A tiny motor in a solar toy drives one gear, and this part sits on the motor's shaft. Measure everything from the motor's front face.

- **Motor shaft:** 0.8 mm diameter, 4.8 mm long. A boss 1.8 mm across stands 0.5 mm out of the face.
- **Driven gear:** 26 teeth, module 0.3, 20° pressure angle, profile shift -0.6, tip radius 4.04 mm. It is 1.4 mm wide, with its middle 3.6 mm from the face. It is acetal, and its teeth are 0.09 mm thinner than nominal, for backlash.
- **Centre distance:** 5.1 mm, wandering between 5.05 and 5.15 mm with bearing play.
- **Ratio:** 3.25 to 1, slowing down.

The motor gives 0.07 mN·m at most and turns at up to 10,000 rpm. Every bit of friction counts, and there is no lubrication. The part goes on once and stays on. We need 300,000 a year.

The ratio fixes 26 / 3.25 = 8 teeth. So few would be undercut without a profile shift of (17 - 8) / 17 = 0.53, so I take 0.6, which also matches the gear's -0.6. The tip radius of 1.64 mm gives a contact ratio of about 1.3.

Tooth load is only 0.07 mN·m / 1.2 mm = 0.06 N. Friction therefore picks the material: acetal filled with PTFE, injection moulded. Plain acetal won't do, because the gear is acetal too, and dry acetal rubs and wears more on itself than on another plastic. With teeth so lightly loaded, the wear would be little, but the rubbing would still cost a few per cent of the torque. The PTFE lowers that friction without oil or grease.

The teeth are 2.3 mm wide and overlap the 1.4 mm gear on both sides. Behind them is a plain collar 1.8 mm long, which takes the gate so that no tooth is marked. It is wider than the gap to the gear's tip circle allows, so it starts 0.3 mm beyond the gear's face.

The bore is 0.78 mm over its last 1.7 mm, at the toothed end, and clear before that. It slides on straight and grips only at the end of the push.

The model, in build123d:

```python
"""Pinion: origin on its toothed end, 4.9 mm in front of the motor's face; +z runs toward the motor, and the collar stops 0.3 mm short of the motor's boss."""

import math
from build123d import *

PRESS_TIGHT, PRESS_LAND, RELIEF = 0.02, 1.7, 0.06  # bores without slits grip on a short land at their far end and are clear before it, so that a thumb seats them
LEAD_IN = 0.3
ROTOR_D = 0.8
MODULE, PINION_TEETH, GEAR_TEETH, SHIFT, BACKLASH = 0.3, 8, 26, 0.6, 0.1
PINION_TIP, GEAR_TIP, TIP_ROOM = 1.64, 4.04, 0.12  # radii: contact ratio 1.3, and 1.13 with the shaft at the far side of its seats
MOTOR_Z = MODULE * (PINION_TEETH + GEAR_TEETH) / 2
PINION_W = 2.3
PINION_COLLAR = 1.8
COLLAR_OVER = 0.05
SIDES = (-1, 1)


def outline(plane, *corners):
    with BuildSketch(plane) as sketch:
        with BuildLine():
            Polyline(*corners, close=True)
        make_face()
    return sketch.sketch


def discs(z, diameter, *centres):
    with BuildSketch(Plane.XY.offset(z)) as sketch:
        with Locations(*centres):
            Circle(diameter / 2)
    return sketch.sketch


def press_bore(x, y, z, pin, depth, held=None, land=PRESS_LAND, tight=PRESS_TIGHT):
    """A bore without slits, for a pin that goes in as far as held, or to the bore's far end: lead-in, relief, and the land that grips the pin's end."""
    way, r, clear, start = math.copysign(1, depth), (pin - tight) / 2, (pin + RELIEF) / 2, (held or abs(depth)) - land
    wall = [(0, 0), (clear + 0.2, 0), (clear, LEAD_IN), (clear, start - 0.2), (r, start), (r, abs(depth)), (0, abs(depth))]
    with BuildPart() as bore:
        revolve(outline(Plane.XZ, *[(across, way * along) for across, along in wall]), Axis.Z)
    return Pos(x, y, z) * bore.part


def gear_outline(teeth, shift, tip, mate_tip, thinner):
    """Involute teeth of 20 degrees, one of them on +x."""
    pitch, pressure = MODULE * teeth / 2, math.radians(20)
    base, root = pitch * math.cos(pressure), MOTOR_Z - mate_tip - TIP_ROOM
    thick = MODULE * (math.pi / 2 + 2 * shift * math.tan(pressure)) - thinner
    involute = lambda angle: math.tan(angle) - angle
    half = lambda r: thick / (2 * pitch) + involute(pressure) - involute(math.acos(min(base / r, 1)))
    start = max(base, root)
    radii = [start + (tip - start) * f for f in (0, 0.15, 0.4, 0.7, 1)]
    at = lambda r, angle: (r * math.cos(angle), r * math.sin(angle))
    with BuildSketch() as sketch:
        with BuildLine():
            for k in range(teeth):
                middle, step = 2 * math.pi * k / teeth, 2 * math.pi / teeth
                for side in SIDES:
                    Spline(*[at(r, middle + side * half(r)) for r in radii])
                    if root < start:
                        Line(at(root, middle + side * half(start)), at(start, middle + side * half(start)))
                ThreePointArc(at(tip, middle - half(tip)), at(tip, middle), at(tip, middle + half(tip)))
                ThreePointArc(at(root, middle + half(start)), at(root, middle + step / 2), at(root, middle + step - half(start)))
        make_face()
    return sketch.sketch


with BuildPart() as pinion:
    extrude(gear_outline(PINION_TEETH, SHIFT, PINION_TIP, GEAR_TIP, 0.1 * BACKLASH), PINION_W)
    extrude(discs(PINION_W, 2 * (PINION_TIP + COLLAR_OVER), (0, 0)), PINION_COLLAR)
    add(press_bore(0, 0, PINION_W + PINION_COLLAR, ROTOR_D, -PINION_W - PINION_COLLAR), mode=Mode.SUBTRACT)

result = pinion.part
```
